A truck bumper stands on a cradle, and two of these stop it from leaning forward. Heights are from the cross tube on which the part stands, in mm.

- A rubber buffer, 25 in diameter and 40 long with an M6 thread in its back, sits between the part and the bumper's face at height 231. For other bumpers it must move to 191 or 151.
- The buffer's screw is an M6 × 8 with a 10.5 head.
- The cradle's 4 mm end plate lies against the outer side, up to height 76. A 25 mm square cross bar meets the inner side, centred at 68. A tube 25 wide and 50 high meets the side toward the bumper, from 0 to 50.
- Load: a push on the bumper's top gives up to 350 N on each buffer.
- Two per cradle, 80 a year. Fitters' hands and sleeves pass close by.

The part is a cantilever above its end plate. The 350 N act 155 mm up from there and bend it by 54 N m. Square tube, 25 × 25 × 2 mm, takes that with 54,000 / 1,228 = 44 MPa, its rounded corners allowed for. Its flat sides suit the end plate, the cross bar and the buffer. Stainless steel 304 welds to the cradle and needs no paint.

It is sawn to 266 mm, which leaves 35 mm above the top buffer position. Three 6.6 mm holes, 40 apart, face the bumper. The screw is only 8 mm long, so it must clamp one wall and not the whole tube. Opposite each hole is therefore a 12 mm one, through which the head and its key pass. Pulling on a single wall also keeps the tube from being squeezed.

The tube is tumbled after drilling, since burrs at the holes would catch sleeves.

CAD program (build123d, mm):

```python
"""Upright."""

from build123d import *

UP = (0, 0, 1)
DOWN = (0, 0, -1)
REAR = (1, 0, 0)
FAR = (0, 1, 0)
NEAR = (0, -1, 0)
ON_FLOOR = (Align.CENTER, Align.CENTER, Align.MIN)
CLEAR = {3: 3.4, 4: 4.5, 5: 5.5, 6: 6.6, 8: 9, 10: 11}  # ISO 273, medium
TUBE_D = 28
TUBE_R = TUBE_D / 2
UPPER_Z = 700
SQUARE = (25, 2, 3)
UPRIGHT_TOP = 980
SADDLE_Z = UPPER_Z + TUBE_R
BUFFER_ZS = (865, 905, 945)
BUFFER_ACCESS = 12


def at(point, z=UP, x=None):
    """A place whose own z points the given way."""
    return Location(Plane(point, x_dir=x or (REAR if abs(z[0]) < 0.5 else FAR), z_dir=z))


def holes(d, points, depth, way=DOWN):
    """Holes that start at the points and run the given way."""
    with Locations(*[at(p, way) for p in points]):
        Cylinder(d / 2, depth, align=ON_FLOOR, mode=Mode.SUBTRACT)


def box_tube(w, h, wall, r, length):
    with BuildPart() as tube:
        with BuildSketch():
            RectangleRounded(w, h, r)
            RectangleRounded(w - 2 * wall, h - 2 * wall, r - wall, mode=Mode.SUBTRACT)
        extrude(amount=length)
    return tube.part


with BuildPart() as upright:
    add(box_tube(SQUARE[0], *SQUARE, UPRIGHT_TOP - SADDLE_Z))
    holes(CLEAR[6], [(0, SQUARE[0] / 2, z - SADDLE_Z) for z in BUFFER_ZS], SQUARE[1], NEAR)
    holes(BUFFER_ACCESS, [(0, -SQUARE[0] / 2, z - SADDLE_Z) for z in BUFFER_ZS], SQUARE[1], FAR)  # the screw goes in here and clamps one wall only

result = upright.part
```
